A hanging vacuum lifter is carried by a tube between its stainless flange and the drive's body. Zero is the flange's rear face. In front of it is a 19 mm socket, 5 mm deep, to which the tube is welded. The body, 38 mm outside with a 25 mm bore 10.5 mm deep, starts at 31 mm; it has three M5 cone-point set screws, 5.5 mm behind its front face, and must sit tight at one fixed angle. Inside, a 15 mm bellows and a 15.96 mm moving carrier pass without touching. Three flange screws on a 42 mm circle, 27 mm long with their heads, go in from behind zero. Seen from behind and counted anticlockwise, the set screws stand at 105°, 225° and 345°, and the flange screws at 112.5°, 232.5° and 352.5°. A hand may push sideways with 150 N, 224 mm behind zero. The part is in air, and 150 are needed yearly.

Room for the flange's screws settles the length. A head only 3 mm thick leaves 28 mm of free length, 1 mm more than the screws need, and the tube is 18.96 mm across to suit the flange's socket.

The bore is 16.6 mm, 0.8 mm clear of the bellows and 0.3 mm clear of the carrier. The hand's moment is 150 × 224 = 33,600 N mm; on a section modulus of 276 mm³ that gives 122 MPa. Annealed 304 yields at about 205 MPa, and it welds to the flange. A 5 mm fillet leads the tube into the head.

The neck is turned, welded, then finished on its 24.96 mm spigot and shoulder, so that weld distortion does not tilt the drive.

Three countersunk seats lie 5.1 mm behind the shoulder, 0.4 mm nearer than the set screws. The cones therefore pull the body onto the shoulder, and they fix its angle.

CAD program (CadQuery, mm):

```python
"""Neck. z = 0 is its front end, at the bottom of the flange's socket and 5 mm in front of the brief's zero; z runs toward the body."""

import math
import cadquery as cq

PLAY = 0.04  # off the shaft, in running fits and pilots
EDGE = 0.3
LEAD_IN = 0.5
NECK_D, NECK_FREE, NECK_BLEND = 19, 28, 5
NECK_BORE, NECK_SOCKET = 16.6, 5
NECK_HEAD_T = 3
NECK_SPIGOT_D, NECK_SPIGOT_L = 25, 10  # turned true to the small flange after welding
NECK_L = NECK_SOCKET + NECK_FREE + NECK_HEAD_T + NECK_SPIGOT_L
GRUB_AT = 5.5
GRUB_START = 105
GRUB_SEAT_D, GRUB_SEAT_DRILL, GRUB_SEAT_DEPTH = 5.2, 1.6, 2.2  # countersunk seats, which also clock the body
GRUB_DRAW = 0.4  # the seats lie so much nearer the shoulder: at 2.5 N m the three cones draw the body onto it with 5 kN
BODY_D = 38
GRUB_SEAT_AT = NECK_L - NECK_SPIGOT_L + GRUB_AT - GRUB_DRAW


def radial(angle, radius, z):
    """A place on a round face, looking outward."""
    x, y = math.cos(math.radians(angle)), math.sin(math.radians(angle))
    return cq.Plane(origin=(radius * x, radius * y, z), xDir=(0, 0, 1), normal=(x, y, 0))


NECK_HEAD = NECK_SOCKET + NECK_FREE
NECK_R = (NECK_D - PLAY) / 2
SPIGOT_R = (NECK_SPIGOT_D - PLAY) / 2
BORE_R = NECK_BORE / 2
GRUB_ANGLES = [GRUB_START + k * 120 for k in range(3)]

neck = (
    cq.Workplane("XZ")
    .moveTo(BORE_R, 0)
    .lineTo(NECK_R - EDGE, 0)
    .lineTo(NECK_R, EDGE)
    .lineTo(NECK_R, NECK_HEAD - NECK_BLEND)
    .tangentArcPoint((NECK_R + NECK_BLEND, NECK_HEAD), relative=False)
    .lineTo(BODY_D / 2 - LEAD_IN, NECK_HEAD)
    .lineTo(BODY_D / 2, NECK_HEAD + LEAD_IN)
    .lineTo(BODY_D / 2, NECK_HEAD + NECK_HEAD_T)
    .lineTo(SPIGOT_R, NECK_HEAD + NECK_HEAD_T)
    .lineTo(SPIGOT_R, NECK_L - LEAD_IN)
    .lineTo(SPIGOT_R - LEAD_IN, NECK_L)
    .lineTo(BORE_R + EDGE, NECK_L)
    .lineTo(BORE_R, NECK_L - EDGE)
    .close()
    .revolve(360, (0, 0, 0), (0, 1, 0))
)

for angle in GRUB_ANGLES:  # seats of the set screws
    neck = (
        neck.copyWorkplane(cq.Workplane(radial(angle, SPIGOT_R, GRUB_SEAT_AT)))
        .pushPoints([(0, 0)])
        .cskHole(GRUB_SEAT_DRILL, GRUB_SEAT_D, 90, depth=GRUB_SEAT_DEPTH)
    )

result = neck
```
